We need the sheet for the stator of a six-pole servo motor.

- Stack: 80 mm long, shrunk into an aluminium body with a 90 mm bore, with 0.16 mm of interference.
- Rotor: 53.6 mm over its band, running in a 0.7 mm air gap, with about 0.9 T in the gap.
- Winding: 18 slots, at least 60 mm² each before the liners, wound through the slot mouths.
- A 4 mm set screw enters from the top and reaches in to 43 mm radius, to stop the stack turning.
- The loose sheets must be joined into a pack before winding, with nothing standing out past the rim.
- 8 N m peak torque.

At 3,000 motors a year and the usual 0.5 mm sheet, that is 480,000 pieces.

At this number the sheet is stamped, in M400-50A, 0.5 mm thick, 160 to a stack. Outside it is 90.16 mm for the shrink fit, and the bore is 55 mm.

Teeth and slots compete for the same ring. The slot pitch at the bore is 9.6 mm. A 4.8 mm tooth gathers the gap's 0.9 T into about 1.8 T, near saturation, so I go no narrower. The teeth have even width, so the slots widen outward. From 28.5 to 38.5 mm radius each gives about 69 mm². The mouth is 2 mm, and about 6.5 mm of back iron remains.

A 4.2 mm notch on top takes the set screw. Three grooves, 3 mm wide and 1 mm deep, hold the weld seams below the rim. All four cuts lie behind teeth and not behind slots, where the back iron is thinnest.

The model, in CadQuery:

```python
"""Stator lamination."""

import math
import cadquery as cq

SHRINK_FIT = 0.16  # the body is shrunk on the stator at 200 C, and still grips it at 130 C
STATOR_D = 90
STATOR_BORE = 55
LAMINATION_T = 0.5
SLOTS, SLOT_MOUTH, SLOT_TOP, SLOT_BOTTOM, TOOTH_W = 18, 2, 28.5, 38.5, 4.8
STATOR_NOTCH = (4.2, 2)
WELD_GROOVE, WELD_ANGLES = (3, 1), (30, 150, 270)  # the sheets are pressed on a mandrel and welded into a pack along three grooves


def slope(degrees):
    return math.tan(math.radians(degrees))


def slot_outline():
    """The stator slot on +X, between teeth of even width."""
    side = lambda x: x * slope(180 / SLOTS) - TOOTH_W / 2 / math.cos(math.pi / SLOTS)
    top, bottom = SLOT_TOP, SLOT_BOTTOM
    return [(top, side(top)), (bottom, side(bottom)), (bottom, -side(bottom)), (top, -side(top))]


def slot_cutter():
    mouth = cq.Workplane("XY").center(SLOT_TOP, 0).rect(4, SLOT_MOUTH).extrude(LAMINATION_T)
    return (
        cq.Workplane("XY")
        .polyline(slot_outline())
        .close()
        .extrude(LAMINATION_T)
        .edges("|Z")
        .fillet(1)
        .union(mouth)
    )


def notch_cutters():
    """The key notch on top, and the weld grooves."""
    notches = []
    for (width, deep), angle in ((STATOR_NOTCH, 90), *[(WELD_GROOVE, angle) for angle in WELD_ANGLES]):
        notches.append(
            cq.Workplane("XY")
            .box(deep + 0.5, width, LAMINATION_T, centered=(False, True, False))
            .translate((STATOR_D / 2 - deep, 0, 0))
            .rotate((0, 0, 0), (0, 0, 1), angle)
        )
    return notches


slot = slot_cutter().val()
slots = cq.Workplane("XY").polarArray(0, 0, 360, SLOTS).eachpoint(lambda loc: slot.moved(loc))

lamination = (
    cq.Workplane("XY")
    .circle((STATOR_D + SHRINK_FIT) / 2)
    .circle(STATOR_BORE / 2)
    .extrude(LAMINATION_T)
    .cut(slots)
)
for notch in notch_cutters():
    lamination = lamination.cut(notch)

result = lamination
```
